The belly of an unmanned aeroplane is cut open for its camera, and the free edge of the 2 mm polycarbonate shell above the cut would buckle. We need a stiffener for each side, 60 a year. Two frames stand 265 mm apart, fore and aft of the opening, whose edge peaks at height 165. At height 171 the shell's inner face is 101 mm from the centre plane at the front frame and 108 mm at the rear one, and bulges 2 to 3 mm beyond a straight line between. The camera platform turns within 95 mm of the centre plane, from 60 to 130 mm behind the front frame, and the lugs of its guard within 92 mm, from 44 to 56 mm behind that frame. On the catapult, at 10 g, some 8 kg of nose press aft with 0.8 kN, shared by both sides.

What the edge lacks is bending stiffness, not area. A strip of the shell 20 mm wide has 20 × 2³ / 12 × 2,300 MPa = 31,000 N mm². A plywood bar 6 mm thick that stands 8 mm in from the shell has 6 × 8³ / 12 × 9,000 MPa = 2.3 million, about 75 times as much. Eight millimetres also stay clear of the camera platform.

I cut it by laser from 6 mm birch, with the face grain along its length. The outer edge follows the shell's bulge, and the inner edge runs parallel to it. The edge is cut square, but toward the front frame the shell leans by up to 20°, so that the joint there opens from 0.15 mm at the lower face to about 2 mm at the upper one. It is therefore bonded with thickened epoxy, which fills the wedge. It lies about 3 mm above the peak of the opening and ends 1 mm short of each frame. If it took one side's 0.4 kN alone, it would have 400 / 48 mm² = 8 MPa, but it would buckle first, up or down over its 6 mm, at π² × (8 × 6³ / 12 × 9,000) / 263² = 0.18 kN. The bond to the shell is what makes it hold: the shell keeps it from bending up or down, and with the 20 mm strip, whose middle lies 5.15 mm from its own, it has 4.3 million N mm² and buckles at π² × 4.3 million / 263² = 0.6 kN.

The part in FreeCAD (millimetres):

```python
"""Sensor sill, starboard; turned over, it is the port one.

x runs aft from its front end, y outward from the shell's inner face there, z up from its lower face.
"""

import math
import FreeCAD as App
import Part
from FreeCAD import Vector

WALL = 2  # fuselage, cowls and covers
BOND = 0.15
DRAFT = 2.6  # of the half shells at their rim
PLY, THICK_PLY = 4, 6
HULL = [(116, 3, 207, 210, 213, 2, 2), (118, 17, 193, 210, 228, 2, 2), (125, 34, 178, 210, 246, 2, 2), (142, 53, 163, 210, 266, 2.1, 2.1),
        (180, 72, 150, 210, 288, 2.2, 2.2), (250, 87, 134, 210, 308, 2.3, 2.4), (340, 97, 124, 208, 322, 2.2, 2.5), (440, 103, 120, 206, 329, 2.2, 2.6),
        (560, 107, 116, 204, 331, 2.5, 2.7), (680, 109, 98, 202, 329, 4, 2.8), (800, 110, 90, 200, 324, 5, 2.8), (1020, 110, 90, 200, 313, 5, 3),
        (1290, 106, 95, 205, 303, 4.2, 3), (1600, 93, 123, 220, 303, 3.4, 2.7), (1900, 75, 161, 238, 306, 3.2, 2.6), (2260, 52, 209, 260, 312, 3.4, 2.6)]
FRAME_X = {"sensor": 547, "tank": 816}
SILLS = {"sensor": ((FRAME_X["sensor"] + PLY + 1, 171), (FRAME_X["tank"] - 1, 171))}
SILL_WIDTH = 8


def tan(degrees):
    return math.tan(math.radians(degrees))


def smooth(points):
    curve = Part.BSplineCurve()
    curve.interpolate(Points=points, Parameters=[float(k) for k in range(len(points))])
    return curve.toShape()


def eased(rows, count):
    """Rows on curves that pass through the given ones and never overshoot them."""
    steps = [math.hypot(b[0] - a[0], max(abs(v - u) for u, v in zip(a[1:5], b[1:5]))) ** 0.6 for a, b in zip(rows, rows[1:])]
    rates = [[(v - u) / h for u, v in zip(a, b)] for a, b, h in zip(rows, rows[1:], steps)]
    slopes = [rates[0], *([2 * p * q / (p + q) if p * q > 0 else 0 for p, q in zip(a, b)] for a, b in zip(rates, rates[1:])), rates[-1]]
    out = []
    for i in range(count):
        s, k = i * sum(steps) / (count - 1), 0
        while k < len(steps) - 1 and s > steps[k]:
            s, k = s - steps[k], k + 1
        t, h = s / steps[k], steps[k]
        out.append([(1 + 2 * t) * (1 - t) ** 2 * a + t * (1 - t) ** 2 * h * p + t * t * (3 - 2 * t) * b + t * t * (t - 1) * h * q
                    for a, b, p, q in zip(rows[k], rows[k + 1], slopes[k], slopes[k + 1])])
    return out


def oval(row, less=0, draft=0, count=16):
    """The starboard half of a section across x, from keel to crown."""
    x, half, keel, mid, crown, below, above = row
    half, fine = half - less, []
    for k in range(201):
        c, s = math.cos(k * math.pi / 200), math.sin(k * math.pi / 200) * (0 < k < 200)
        n, high = (below, mid - keel - less) if c > 0 else (above, crown - mid - less)
        y = half * s ** (2 / n)
        fine.append(Vector(x, y, mid - (high - y * tan(draft)) * math.copysign(abs(c) ** (2 / n), c)))
    run = [0]
    for a, b in zip(fine, fine[1:]):
        run.append(run[-1] + (b - a).Length)
    spots = [(sum(r <= s for r in run) - 1, s) for s in (run[-1] * k / count for k in range(1, count))]
    return [fine[0], *(fine[i] + (fine[i + 1] - fine[i]) * ((s - run[i]) / (run[i + 1] - run[i])) for i, s in spots), fine[-1]]


def lofted(grid):
    """The skin of the whole body through half sections."""
    wires = [Part.Wire([smooth(ring), smooth([Vector(p.x, -p.y, p.z) for p in ring[::-1]])]) for ring in grid]
    return Part.makeLoft(wires, False, False, False, 8)


def meet(body, start, way):
    """Where a ray from inside leaves a body, and the normal there."""
    line, hits = Part.Line(start, start + way), []
    for face in body.Faces:
        surface = face.Surface
        for p in line.intersectCS(surface)[0]:
            point = Vector(p.X, p.Y, p.Z)
            if (point - start).dot(way) > 0:
                hits.append((point, surface))
    point, surface = min(hits, key=lambda hit: (hit[0] - start).Length)
    normal = surface.normal(*surface.parameter(point))
    return point, normal if normal.dot(way) > 0 else normal * -1


def sill_seat(name):
    """A starboard sill's place and length: x along it, y out through the shell, on which it stands square at mid-length."""
    (x0, z0), (x1, z1) = SILLS[name]
    (front, _), (_, out), (back, _) = (meet(hull, Vector(x, 0, z), Vector(0, 1, 0)) for x, z in ((x0, z0), ((x0 + x1) / 2, (z0 + z1) / 2), (x1, z1)))
    along = back - front
    up = along.cross(out)
    seat = App.Placement(front, App.Rotation(along, up.cross(along), up, "XZY"))
    return seat * App.Placement(Vector(0, 0, -THICK_PLY / 2), App.Rotation()), math.floor(along.Length)


name = "sensor"

hull = lofted([oval(row, WALL, DRAFT) for row in eased(HULL[2:], 40)])
place, length = sill_seat(name)
outward = place.Rotation.multVec(Vector(0, 1, 0))


def shell_at(x, z):
    return place.inverse().multVec(meet(hull, place.multVec(Vector(x, -SILL_WIDTH, z)), outward)[0]).y


outer = [Vector(x, min(shell_at(x, z) for z in (0, THICK_PLY)) - BOND, 0) for x in (length * k / 12 for k in range(13))]
inner = [point - Vector(0, SILL_WIDTH, 0) for point in outer]
profile = Part.Wire([
    smooth(inner),
    Part.makeLine(inner[-1], outer[-1]),
    smooth(outer[::-1]),
    Part.makeLine(outer[0], inner[0]),
])

result = Part.Face(profile).extrude(Vector(0, 0, THICK_PLY))
Part.show(result)
```
